A servo motor's drive needs rotor position from three Hall switches, and this board carries them on its underside, over a magnet ring 38 x 24 across that turns 2.3 mm below. It sits on the end of a carrier ring, 84 outside and 72 inside, with three M2.5 threads at radius 39, at 0°, 120° and 240°. It must turn 4° each way for trimming. A 6 mm shaft end passes through the middle. On top are two side-entry sockets: a ten-way facing +Y, mouth 35 from the centre, and a four-way facing -Y, mouth at 31. Each has two 1.7 mm peg holes 3.2 behind its mouth, 10 and 7.5 apart. Four thin leads rise from below beside the four-way plug, up to 10.4 from its centreline. It runs hot; 5,000 a year.

Trimming by turning the whole board keeps the three switches at their fixed angles to each other, so the mounting holes become arcs: 2.7 wide and 4° each way about the screws' places. The board is 85 across, which leaves about 2 mm of laminate outside the slots and lets it rest on the full width of the carrier's end face, except at the notches.

The laminate is 1.6 mm FR4 in a high-temperature grade. A 20 mm hole in the middle leaves 7 mm all round the shaft end. Two notches bring the edge back to the sockets' mouths, so plugs and cables can pass there. The one at the ten-way socket is 16 wide. The other is 28, because the four leads come up through it on both sides of their plug, and the board must turn past them. The leads, 0.9 thick, rise from a winding that stays put, and 32.5 from the centre a turn of 4° carries the notch's side 2.3 mm toward them. In a notch 24 wide that is from 12 to about 9.8, while the outermost lead reaches 10.8: the cut edge would push that lead about 1 mm aside at full trim and could chafe through its insulation. At 28 the side comes no nearer than about 11.8, which leaves about 1 mm free there and 1.7 mm of laminate beside the nearest slot. The notch's floor swings toward that lead too and clears it by only about 0.2 mm at full trim, but the lead leans outward there, away from the floor.

The part in FreeCAD (millimetres):

```python
"""Hall board."""

import math
import FreeCAD as App
import Part
from FreeCAD import Vector

BOARD_TRIM = 4
BOARD_D = 85
BOARD_T = 1.6
BOARD_HOLE = 20
BOARD_SCREW_R = 39
BOARD_SCREW_HOLE = 2.7
BOARD_FLATS, BOARD_NOTCHES = (35, 31), (16, 28)  # distance from the middle and width of the notches at the harness' socket and the tachogenerator's, whose leads stay put as the board turns
SOCKET_PITCH = 2.5
HARNESS_PINS, TACHO_PINS = (5, 2), (4, 1)  # across, rows
SOCKET_PEG_D, SOCKET_PEG_BACK = 1.7, 3.2


def polar(r, degrees):
    return r * math.cos(math.radians(degrees)), r * math.sin(math.radians(degrees))


def circle_of(r, count, start=0):
    return [polar(r, start + 360 * k / count) for k in range(count)]


BOARD_SCREWS = circle_of(BOARD_SCREW_R, 3)

Z = Vector(0, 0, 1)

# the cylinder's seam is turned into a notch
board = Part.makeCylinder(BOARD_D / 2, BOARD_T).rotated(Vector(0, 0, 0), Z, 90)

cuts = [Part.makeCylinder(BOARD_HOLE / 2, BOARD_T)]
for side, flat, width, (across, _) in zip((1, -1), BOARD_FLATS, BOARD_NOTCHES, (HARNESS_PINS, TACHO_PINS)):
    y = flat if side > 0 else -flat - BOARD_D
    notch = Part.makeBox(width, BOARD_D, BOARD_T, Vector(-width / 2, y, 0))
    cuts.append(notch.makeFillet(1, [e for e in notch.Edges if e.BoundBox.ZLength > BOARD_T / 2]))
    for x in (-(across - 1) * SOCKET_PITCH / 2, (across - 1) * SOCKET_PITCH / 2):
        cuts.append(Part.makeCylinder(SOCKET_PEG_D / 2, BOARD_T, Vector(x, side * (flat - SOCKET_PEG_BACK), 0)))

# arc-shaped screw slot with round ends
slot_r = BOARD_SCREW_HOLE / 2
inner, outer = BOARD_SCREW_R - slot_r, BOARD_SCREW_R + slot_r
outer_start, outer_end = Vector(*polar(outer, -BOARD_TRIM)), Vector(*polar(outer, BOARD_TRIM))
inner_start, inner_end = Vector(*polar(inner, -BOARD_TRIM)), Vector(*polar(inner, BOARD_TRIM))
tip_start = Vector(*polar(BOARD_SCREW_R, -BOARD_TRIM)) + Vector(*polar(slot_r, -BOARD_TRIM - 90))
tip_end = Vector(*polar(BOARD_SCREW_R, BOARD_TRIM)) + Vector(*polar(slot_r, BOARD_TRIM + 90))
slot = Part.Face(Part.Wire([
    Part.Arc(outer_start, Vector(outer, 0, 0), outer_end).toShape(),
    Part.Arc(outer_end, tip_end, inner_end).toShape(),
    Part.Arc(inner_end, Vector(inner, 0, 0), inner_start).toShape(),
    Part.Arc(inner_start, tip_start, outer_start).toShape(),
])).extrude(Vector(0, 0, BOARD_T))
for k in range(len(BOARD_SCREWS)):
    cuts.append(slot.rotated(Vector(0, 0, 0), Z, 360 * k / len(BOARD_SCREWS)))

result = board.cut(cuts)
Part.show(result)
```
